Inside this part the armature of a solenoid gas valve rises and falls by 1.1 mm, while the part keeps the gas in and joins the valve's base to the magnetic pole above. Heights count from the floor of the base's socket, which is 20.05 mm wide and 1.5 mm deep: the pole's shoulder lies at 24 mm, with an 18.35 mm spigot reaching 1.7 mm down from it, and the 17.7 mm armature, which may run an estimated 0.3 mm off centre, must never touch. A magnetic washer with a 20.2 mm bore surrounds the part up to 12 mm and feeds flux to the armature, and washer and coil (20.4 mm bore) are slid on over the finished joints; 3,000 a year must stay tight and free of rust with dry gas at 5 bar, proof-tested at 10 bar, at -10 to 60 °C.

A magnetic tube would lead the flux past the gap between armature and pole, and the pull would drop. So the tube is 316L, which is not magnetic, does not rust and can be welded gas-tight at both ends.

The 18.4 mm bore leaves the armature 0.35 mm all round, just over the 0.3 mm it may wander. The outside is 20 mm, to enter the socket and pass the washer. That makes the wall 0.8 mm. It is kept thin because it lies in the flux's way: from washer to armature the gap is already (20.2 - 17.7) / 2 = 1.25 mm.

The top 1.5 mm is turned down to 19.6 mm. The weld bead to the pole lies in this waist, below the bores that slide over it. The wall there is 0.6 mm, and at 10 bar it sees 1 MPa x 9.2 / 0.6 = 15 MPa, which is little for this steel.

Bore and outside are turned in one chucking, 24 mm long.

CAD program (CadQuery, mm):

```python
"""Guide tube."""

import cadquery as cq

TUBE_D = 20
TUBE_BORE = 18.4
TUBE_L = 24
WAIST_D, WAIST_L = 19.6, 1.5  # sinks the pole's weld bead under the bores that slide over it


def turned(*points):
    """Round piece from its half section, as (diameter, z) points."""
    return (
        cq.Workplane("XZ")
        .polyline([(d / 2, z) for d, z in points])
        .close()
        .revolve(360, (0, 0, 0), (0, 1, 0))
    )


TUBE_OUTSIDE = [(WAIST_D, TUBE_L), (WAIST_D, TUBE_L - WAIST_L), (TUBE_D, TUBE_L - WAIST_L - 0.5), (TUBE_D, 0)]

result = turned((TUBE_BORE, TUBE_L), *TUBE_OUTSIDE, (TUBE_BORE, 0))
```
